In a two-stage spur gearbox, this shaft links the first wheel to the second mesh. When the power fails, a person also turns the gears by it.

Datum: the front face of the front bearing. Distances run to the rear.

- Two 686 bearings, 6 x 13 x 5 mm, at 0 to 5 and 32 to 37 mm. Their inner rings are 8.2 mm across outside.
- The first wheel has a 10 mm bore and sits from 8 to 16 mm, held by a 3 x 3 x 6 key. It must not creep along the shaft.
- The second mesh drives a wheel of module 1 with 61 teeth, shift -0.3, 37 mm away, from 17 to 29 mm. The ratio is 4.7 to 1.
- Worst torque at that wheel: 5.6 N m. Speed here: 765 rpm, in grease.
- Hand drive: a 3 mm hexagon key from the rear end, with 1.5 N m.

Output is 3,000 gearboxes a year.

A ratio of 4.7 against 61 teeth needs a 13-tooth pinion. Its root is only 11.1 mm across, too small for a 10 mm seat and a key inside it, so the teeth are cut on the shaft itself. A shift of +0.3 avoids undercut, which starts below 0.24 at 13 teeth.

The shaft is turned and hobbed in 16MnCr5 and case-hardened; journals and wheel seat are then ground. The pinion is 14 mm wide, 1 mm over its partner on each side, so small errors along the shaft don't narrow the contact.

The wheel is pressed on a seat of 10.02 mm, up against the pinion's end, so it can't creep; the key carries the torque. Collars of 8 mm beside the bearings touch only the inner rings.

The rear journal has a broached hexagon socket, 4.5 mm deep, with a hole drilled on to 7 mm for the chips. About 1.2 mm of wall stays at its corners, and 1.5 N m stresses the journal to roughly 40 MPa.

The part in build123d (millimetres):

```python
"""Layshaft."""

import math
from build123d import *

LEAD_IN = 0.5
LAY_PINION = (1, 13, 0.3)
BACKLASH, PRESSURE_ANGLE = 0.06, 20
HAND_HEX = 3
HAND_DEPTH = 4.5
HAND_DRILLED = 7
SMALL = (6, 13, 5, 8.2)
LAY_W = 8
LAY_PINION_W = 14
LAY_SEAT = 10
LAY_COLLAR = 8
LAY_FRONT, LAY_REAR = 3, 2
LAY_KEY = (3, 6, 1.8)
X_SEAM = 403
X_REAR = X_SEAM + 1
X_LAY_WHEEL = X_REAR - LAY_REAR - LAY_PINION_W - LAY_W
X_LAY = X_LAY_WHEEL - LAY_FRONT - SMALL[2]


def polar(r, angle):
    return r * math.cos(math.radians(angle)), r * math.sin(math.radians(angle))


def slope(length, angle):
    return length * math.tan(math.radians(angle))


def tip_d(gear):
    module, teeth, shift = gear
    return module * (teeth + 2 + 2 * shift)


LAYSHAFT_STEPS = [(SMALL[0], SMALL[2], LEAD_IN, 0), (LAY_COLLAR, LAY_FRONT - LEAD_IN, 0.3, 0), (LAY_SEAT + 0.02, LAY_W + LEAD_IN, LEAD_IN, 0),
                  (tip_d(LAY_PINION), LAY_PINION_W, LEAD_IN, LEAD_IN), (LAY_COLLAR, LAY_REAR, 0, 0.3), (SMALL[0], SMALL[2], 0, LEAD_IN)]


def contour(steps):
    """The corners (radius, z) of a stepped, chamfered round piece."""
    points, z = [], 0
    for d, length, front, rear in steps:
        r = d / 2
        points += [(r - front, z), (r, z + front)] if front else [(r, z)]
        z += length
        points += [(r, z - rear), (r - rear, z)] if rear else [(r, z)]
    return points


def half_section(points):
    with BuildSketch(Plane.XZ) as s:
        Polygon(*points, align=None)
    return s.sketch


def turned(steps, bore=0, mouth=0.3):
    """Half section of a turned piece, with a chamfered bore through it if one is given."""
    outside = contour(steps)
    end, r = outside[-1][1], bore / 2
    inside = [(r + mouth, end), (r, end - mouth), (r, mouth), (r + mouth, 0)] if bore else [(0, end), (0, 0)]
    return half_section(outside + inside)


def blind_hole(d, depth, drill, drilled):
    """A blind hole down from z = 0: countersink, full size, drilled run-out and point."""
    r, core = d / 2, drill / 2
    with BuildPart() as p:
        revolve(half_section([(0, -drilled - slope(core, 31)), (core, -drilled), (core, -depth), (r, -depth), (r, -0.3), (r + 0.3, 0), (0, 0)]), Axis.Z)
    return p.part


def teeth(gear, z=0):
    """Involute teeth with round roots; one tooth points along +x."""
    module, count, shift = gear
    alpha = math.radians(PRESSURE_ANGLE)
    pitch_r = module * count / 2
    base, tip, root = pitch_r * math.cos(alpha), tip_d(gear) / 2, pitch_r - module * (1.25 - shift)
    thick = module * (math.pi / 2 + 2 * shift * math.tan(alpha)) - BACKLASH
    start = max(base, root + 0.4 * module)

    def half_angle(r):
        a = math.acos(min(base / r, 1))
        return math.degrees(thick / (2 * pitch_r) + math.tan(alpha) - alpha - math.tan(a) + a)

    radii = [start + (tip - start) * k / 4 for k in range(5)]
    with BuildLine() as tooth:
        Spline(*[polar(r, -half_angle(r)) for r in radii])
        ThreePointArc(polar(tip, -half_angle(tip)), (tip + 0.05, 0), polar(tip, half_angle(tip)))
        Spline(*[polar(r, half_angle(r)) for r in reversed(radii)])
        ThreePointArc(polar(start, half_angle(start)), polar(root, 180 / count), polar(start, 360 / count - half_angle(start)))
    with BuildSketch(Plane.XY.offset(z)) as s:
        make_face([e.rotate(Axis.Z, 360 * k / count) for k in range(count) for e in tooth.edges()])
    return s.sketch


def tooth_gaps(gear, z=0):
    with BuildSketch(Plane.XY.offset(z)) as s:
        Circle(tip_d(gear) / 2 + 1)
        add(teeth(gear), mode=Mode.SUBTRACT)
    return s.sketch


def keyseat(shaft, key, z):
    with BuildSketch(Plane.YZ.offset(shaft / 2 - key[2])) as s:
        with Locations((0, z)):
            SlotOverall(key[1], key[0], rotation=90)
    return s.sketch


wheel, end = X_LAY_WHEEL - X_LAY, X_REAR + SMALL[2] - X_LAY
with BuildPart() as p:
    revolve(turned(LAYSHAFT_STEPS), Axis.Z)
    extrude(tooth_gaps(LAY_PINION, wheel + LAY_W), LAY_PINION_W, mode=Mode.SUBTRACT)
    extrude(keyseat(LAY_SEAT, LAY_KEY, wheel + LAY_W / 2), LAY_SEAT, mode=Mode.SUBTRACT)
    with Locations((0, 0, end)):
        add(blind_hole(HAND_HEX, HAND_DEPTH, HAND_HEX, HAND_DRILLED), mode=Mode.SUBTRACT)
    with BuildSketch(Plane.XY.offset(end)):
        RegularPolygon(HAND_HEX / 2 + 0.02, 6, major_radius=False)
    extrude(amount=-HAND_DEPTH, mode=Mode.SUBTRACT)

result = p.part
```
